Two halves of a tall ABS robot cover, 4.5 mm thick, meet at each side with a 1 mm gap. They need something behind the right-hand joint that keeps them flush and lets the rear half come off for service. The front half stays with it.

The cover's inner face stands 240 mm from the robot's centre plane at 100 mm above the floor, 214 at 350, 164 at 650 and 118 at 880. M4 screws enter square to the cover, 8.5 mm behind the joint, at heights of 130, 490 and 850 mm, and will be undone perhaps twice a year. Inside, keep within 25 mm of the cover and between 90 and 890 mm high. Near 385 mm there is less room: the edge of a sheet-metal roof over the electronics stands 19 mm from the cover's inner face.

Loads are knocks from chairs and feet. Quantity: 150 a year.

It has to stay on one half and release the other many times. I bond it to the front half, and the rear half is screwed to it. ABS is the right material because it bonds well to the ABS cover and expands with it.

The piece is a curved strip routed from 30 mm sheet. The sheet's thickness lies across the joint, 15 mm to each side, which gives a wide bond in front and room for the screws behind. The outer edge follows the cover from 100 to 880 mm, so the strip holds both halves to one line over almost their full height. Routing cuts that curve without a tool of its own.

The strip is 16 mm deep, which leaves 3 mm to the edge of the roof over the electronics. Bare threads in ABS would wear, so three 5.6 mm holes take heat-set M4 inserts. They go about 11 mm in, square to the cover at each screw, and leave about 5 mm of plastic behind.

CAD program (build123d, mm):

```python
"""Seam batten, drawn flat: x runs outward from the robot's centre plane, y up from the floor, and z backward, with the joint at z = 15."""

import functools
import math
from build123d import *

DRAFT = 1.5  # lean of a formed half from its seam
BOND = 0.1
HEM_Z = 25
WAIST_Z = 900
SKIRT_WALL, SKIRT_DEPTH = 4.5, 265
SKIRT = [(12, 224, 244, 3.3), (HEM_Z, 237, 257, 3.3), (34, 242, 262, 3.3), (48, 244, 264, 3.3), (75, 245, SKIRT_DEPTH, 3.3), (130, 243, 263, 3.3),
         (220, 235, 253, 3.2), (350, 219, 232, 3.1), (500, 196, 201, 2.9), (650, 169, 164, 2.8), (780, 143, 130, 2.7), (WAIST_Z, 119, 98, 2.6), (930, 113, 90, 2.6)]
INSERT_HOLE = 5.6  # for M4 heat-set inserts of 6.3 over the knurl
BATTEN_T, BATTEN_W, BATTEN_FROM, BATTEN_TO = 30, 16, 100, 880
SEAM_SCREW_Y, SEAM_SCREW_Z, SEAM_HOLE_L = 8.5, (130, 490, 850), 11
HIGH = (Align.CENTER, Align.CENTER, Align.MAX)
REAR = 1


def row_at(rows, t):
    """The sizes t rows along, on a smooth curve through the rows."""
    rows = [(*row, 0)[:5] for row in rows]
    step = lambda k: math.dist(rows[k], rows[k + 1])
    rate = lambda k: [(b - a) / step(k) for a, b in zip(rows[k], rows[k + 1])]

    def slope(k):
        before, after = max(k - 1, 0), min(k, len(rows) - 2)
        return [(p * step(after) + q * step(before)) / (step(before) + step(after)) for p, q in zip(rate(before), rate(after))]

    k = min(max(int(t), 0), len(rows) - 2)
    u, h = t - k, step(k)
    return [(1 + 2 * u) * (1 - u) ** 2 * a + u * (1 - u) ** 2 * h * p + u * u * (3 - 2 * u) * b + u * u * (u - 1) * h * q
            for a, b, p, q in zip(rows[k], rows[k + 1], slope(k), slope(k + 1))]


def ring(rows, side, t):
    """The half outline t rows along, as a function of the angle from the seam, and the way that the rows run there."""
    z, wide, deep, full, x = row_at(rows, t)
    ahead = row_at(rows, t + 0.001)
    run = Vector(ahead[4] - x, 0, ahead[0] - z).normalized()

    def point(angle):
        c, s = math.cos(angle), math.sin(angle)
        r = (abs(c) ** full + max(s, 0) ** full) ** (-1 / full)
        across = r * c * (wide - math.tan(math.radians(DRAFT)) * deep * r * s)
        return Vector(x + run.Z * across, side * deep * r * s, z - run.X * across)

    return point, run, Vector(x, 0, z)


def skin(rows, side, t, angles, wall=0):
    """Points that lie a wall's thickness under the surface, each with its outward normal."""
    (point, _, centre), (before, _, _), (after, _, _) = (ring(rows, side, t + d) for d in (0, -0.01, 0.01))
    found = []
    for a in angles:
        normal = (point(a + 0.001) - point(a - 0.001)).cross(after(a) - before(a)).normalized()
        normal *= math.copysign(1, normal.dot(point(a) - centre))
        found.append((point(a) - normal * wall, normal))
    return found


def solve(miss, low, high):
    """Where between low and high a steadily rising or falling function is zero."""
    rising = miss(high) > miss(low)
    for _ in range(24):
        middle = (low + high) / 2
        low, high = (low, middle) if (miss(middle) > 0) == rising else (middle, high)
    return middle


def level(rows, side, angle, z, wall=0):
    """The point and normal at that angle from the seam and that height."""
    at = lambda t: skin(rows, side, t, [angle], wall)[0]
    return at(solve(lambda t: at(t)[0].Z - z, 0, len(rows) - 1))


def beside_seam(y, z, wall=0):
    """The point and normal on the skirt's left side, that far behind the seam."""
    return level(SKIRT, REAR, solve(lambda a: level(SKIRT, REAR, a, z, wall)[0].Y - y, 0, math.pi / 4), z, wall)


@functools.cache
def on_flank(side, y, z):
    """The plane that touches the skirt's right or left side at y and z; its z points outward."""
    point, normal = (Vector(side * v.X, math.copysign(1, y) * v.Y, v.Z) for v in beside_seam(abs(y), z))
    return Plane(point, x_dir=Vector(0, 1, 0).cross(normal), z_dir=normal)


def seam_seats(side):
    return [on_flank(side, SEAM_SCREW_Y, z) for z in SEAM_SCREW_Z]


def batten_seats(side):
    """The planes of the screws in a batten, which is drawn flat, with the robot's height along y."""
    return [Plane.XZ.offset(-BATTEN_T / 2).location.inverse() * Rot(0, 0, 90 - side * 90) * face.location for face in seam_seats(side)]


side = -1

heights = [BATTEN_FROM + (BATTEN_TO - BATTEN_FROM) * k / 16 for k in range(17)]
edge = [(beside_seam(BATTEN_T / 2, z, SKIRT_WALL + BOND / 2)[0].X, z) for z in heights]
with BuildPart() as batten:
    with BuildSketch():
        with BuildLine():
            outer, inner = Spline(*edge), Spline(*[(x - BATTEN_W, z) for x, z in edge])
            Line(outer @ 0, inner @ 0)
            Line(outer @ 1, inner @ 1)
        make_face()
    extrude(amount=BATTEN_T, dir=(0, 0, 1))
    with Locations(batten_seats(side)):
        Cylinder(INSERT_HOLE / 2, SKIRT_WALL + SEAM_HOLE_L, align=HIGH, mode=Mode.SUBTRACT)

result = batten.part
```
